We need a bridge between a track tensioner and the two blocks that carry the idler: 400 a year. Origin is the idler's axis at the track's middle.

The blocks' rear faces lie 191 mm behind the axis, 6 clear of the idler's flange, and reach from 72 to 100 mm out on each side, 70 high, with M12 threads at 85 out, 19 above and below. The tensioner's cylinder pushes from behind, 26 above the axis, with a 95 mm face and a 25 mm stub, 20 long. An 8 mm dowel stands out 8 mm from that face, 30 from the stub's axis and 15 degrees above level, on the left or the right depending on the track.

The part slides between guide bars, which begin 82 out and leave free from 35 below to 37 above. It passes over a roller whose top is 50 below the axis. The beam's roof is 117 above; bars under it hang down to 87 above, from 63 to 88 out on each side. A socket sweeps 2 mm behind the rear face. The push reaches 99 kN when the tensioner's springs meet their stop.

This is a short beam in bending, pushed in the middle and held at both ends. A flat S355 plate does it: outline and stub hole cut by laser, with the screw and dowel holes drilled and the screws' counterbores milled afterwards. Holes of 9 and 13.5 mm are too small to leave to the laser in 25 mm plate.

Thickness decides the strength. If the blocks bear at their inner edges, 99 kN gives about 250 MPa in 25 mm plate; if they bear evenly, about 320. The steel yields at 345, so that is close but enough; a blow beyond the springs' stop could bend the plate. A 20 mm plate would reach 390 even in the kinder case.

The middle grows upward only, to 90 mm above the axis, because the roller passes below. The lower edge stays straight at 34 below. The wings are 68 high, to run between the bars.

The stub hole is 25.5 mm. Two 9 mm dowel holes let one plate serve either track. Screw heads sink 13 mm, clear of the socket.

The part in CadQuery (millimetres):

```python
"""Yoke. Deep in the middle, where the cylinder bends it; its wings run between the guide bars. Y is up from the idler's axis, Z rearward from the blocks' rear faces."""

import math
import cadquery as cq

BEAM_W = 220
WALL = 8
INSIDE = BEAM_W / 2 - WALL
GUIDE_PLAY = 2
IDLER_Z = 280
BLOCK_H = 70
BLOCK_OUT = INSIDE - GUIDE_PLAY
SPRING_Z = 306  # the yoke is offset, so that the springs lie 10 clear of the rollers and of the roof
YOKE_T, YOKE_TOP, YOKE_MIDDLE, YOKE_WING = 25, 90, 50, 76
YOKE_BOLT_Y = 85
YOKE_BOLT_Z = 19
YOKE_BOLT_HOLE = 13.5
YOKE_SINK_D = 20
YOKE_SINK = 13
STUB_HOLE = 25.5
DOWEL_AT = -30
DOWEL_HOLE = 9
VALVE_DIP = 15


def polar(r, angle, centre=(0, 0)):
    return centre[0] + r * math.cos(angle), centre[1] + r * math.sin(angle)


YOKE_BOLT_PLACES = [(a * YOKE_BOLT_Y, b * YOKE_BOLT_Z) for a in (-1, 1) for b in (-1, 1)]
STUB_PLACE = (0, SPRING_Z - IDLER_Z)
DOWEL_PLACES = [polar(-DOWEL_AT, math.radians(angle), STUB_PLACE) for angle in (VALVE_DIP, 180 - VALVE_DIP)]  # one for each side of the chassis

wing = BLOCK_H / 2 - 1
half = [(BLOCK_OUT - 1, -wing), (BLOCK_OUT - 1, wing), (YOKE_WING, wing), (YOKE_MIDDLE, YOKE_TOP)]
yoke = (
    cq.Workplane("XY")
    .polyline(half + [(-x, y) for x, y in half[::-1]])
    .close()
    .extrude(YOKE_T)
    .edges("|Z")
    .fillet(4)
    .faces(">Z")
    .workplane(origin=(0, 0, YOKE_T))
    .pushPoints([STUB_PLACE])
    .hole(STUB_HOLE)
    .pushPoints(DOWEL_PLACES)
    .hole(DOWEL_HOLE)
    .pushPoints(YOKE_BOLT_PLACES)  # the heads are sunk, out of the way of a socket on the grease valve
    .cboreHole(YOKE_BOLT_HOLE, YOKE_SINK_D, YOKE_SINK)
)

result = yoke
```
